The robot's drives stand on a 15 mm steel roof plate and push it up and down with up to 1.2 kN. I need a stiffener for it, one shape for two places, 24 a year.

Take x along the stiffener from the point nearest the roof's centre, and z up from the plate. Its inner face is 114 mm from that centre. At x = -197.5 that face meets the side of another stiffener, which runs at 120° to this one. The far end must rest over a frame beam: in one place the beam lies between x = 825 and 925, where the roof ends, and in the other it begins at x = 887.

Cables cross the line between x = 295 and 410, stacked 13 mm high. In one place a hex key must reach a screw behind it at x = 11.5, z = 54. The finished roof, about 380 kg, is lifted by its three stiffeners. Dry hall, painted with the roof.

The plate bends between the beams, so what counts is depth. A 12 mm S235 plate on edge, 120 mm high, gives 12 × 120³ / 12 = 1.73 million mm⁴ and welds straight onto the roof. It is laser-cut, which makes every opening free of tooling.

It ends at x = 910. That is over the beam in both places and still inside the roof's edge. Over the last 400 mm it tapers to 40 mm, because the bending fades toward the beam.

The inner end is cut square. It touches the other rib at one edge, and the wedge that opens to about 7 mm takes the weld.

A 150 × 30 mm arch at x = 360 clears the cables; 90 mm of depth remain above it. Its corners have a 15 mm radius. Two 40 mm holes lie at mid-height, where bending stress is about half that at the top edge, because the welded roof plate draws the neutral axis down near the rib's foot: the one at x = 0 passes the key, and the one at x = 500 takes a shackle, with 40 mm of steel above it.

CAD program (CadQuery, mm):

```python
"""Roof rib, drawn lying flat: x runs along it, y is up from the roof plate, and z = 0 is its inner face."""

import math
import cadquery as cq

RIB_R, RIB_H, RIB_T, RIB_TIP, RIB_TAPER = 120, 120, 12, 40, 400  # RIB_R: from the roof's centre to the middle of the rib's thickness
RIB_END = 910
RIB_ARCH = (360, 150)
ARCH_H = 30
ARCH_R = 15
RIB_HOLES, RIB_HOLE_D = (0, 500), 40  # the key for the tool gearhead's clamp passes the first; the roof is lifted by the second
RIB_START = -(RIB_R - RIB_T / 2) * math.tan(math.radians(60))  # where its inner edge meets the last rib; the open wedge takes the weld
end = RIB_END
arch = RIB_ARCH

arch_cut = (
    cq.Workplane("XY")
    .center(arch[0], 0)
    .rect(arch[1], 2 * ARCH_H)
    .extrude(RIB_T)
    .edges("|Z")
    .fillet(ARCH_R)
)

rib = (
    cq.Workplane("XY")
    .polyline([(RIB_START, 0), (end, 0), (end, RIB_TIP), (end - RIB_TAPER, RIB_H), (RIB_START, RIB_H)])
    .close()
    .extrude(RIB_T)
    .cut(arch_cut)
)

holes = (
    cq.Workplane("XY")
    .pushPoints([(x, RIB_H / 2) for x in RIB_HOLES])
    .circle(RIB_HOLE_D / 2)
    .extrude(RIB_T)
)

result = rib.cut(holes)
```
